A spraying drone's body needs its flat sides closed against spray and mud, by a wall that also braces the two leg posts fore and aft: a dragging skid tips each post with up to 23 N m. Measured from the axis of the 30 mm arm that passes through it, the wall lies between the deck's underside, 38 mm up, and the tank cradle, 84 mm down. It meets an arm clamp with M3 threads at ±17 mm, 9 mm below and 19 mm above the axis, and two posts, 30 mm wide and centred at ±145 mm, with M3 threads 8 mm to each side of their middles, 76 mm below and 30 mm above; 400 a year.

Everything it touches lies in one plane, so a flat laser-cut blank is enough, with no bends. I make it 316 by 121.4 mm, which leaves 0.3 mm at deck and cradle and ends where the posts' rounded corners begin.

Thickness follows from the bracing. The screws on a post stand 106 mm apart in height, so 23 N m becomes 217 N on each pair, or 108 N a screw. On a 3 mm screw in 1 mm sheet that is 36 MPa, so 1 mm of 5052 will do, and the wall weighs about 100 g. The alloy resists wet chemicals well, and black anodising adds to that. The arm gets a 31 mm hole: the clamp behind carries it, and the thin sheet must not. All twelve screw holes are 3.4 mm, to take up the spread between clamp and posts.

The part in CadQuery (millimetres):

```python
"""Side wall. Lies flat, with the arm's axis along z."""

import cadquery as cq

CLEAR = {3: 3.4, 4: 4.5, 6: 6.6}  # ISO 273 medium
ARM_Z = 314
BODY_Z, BODY_H = 230, 122  # underside and height of the walls
WALL_T, WALL_GAP = 1, 0.3
WALL_HOLE = 31
CLAMP_SCREW = 17  # half the spacing of all its M3 holes
CLAMP_FACE_HOLES = (-9, 19)  # above the arm's axis
POST_D = 30
POST_R = 2
POST_Y = 145
POST_SCREW_Y, POST_SCREW_Z = 8, (8, BODY_H - 8)
CORNERS = [(x, y) for x in (1, -1) for y in (-1, 1)]
WALL_HOLES = [(s * CLAMP_SCREW, ARM_Z + z) for s in (-1, 1) for z in CLAMP_FACE_HOLES]

wall = (
    cq.Workplane("XY", origin=(0, BODY_Z + BODY_H / 2 - ARM_Z, 0))
    .rect(2 * POST_Y + POST_D - 2 * POST_R, BODY_H - 2 * WALL_GAP)
    .extrude(WALL_T)
    .edges("|Z")
    .fillet(2)
)
holes = (
    cq.Workplane("XY")
    .circle(WALL_HOLE / 2)
    .extrude(WALL_T)
)
screw_holes = (
    cq.Workplane("XY")
    .pushPoints(
        [(x, z - ARM_Z) for x, z in WALL_HOLES]
        + [(y * POST_Y + s * POST_SCREW_Y, BODY_Z + z - ARM_Z) for y, s in CORNERS for z in POST_SCREW_Z]
    )
    .circle(CLEAR[3] / 2)
    .extrude(WALL_T)
)

result = wall.cut(holes).cut(screw_holes)
```
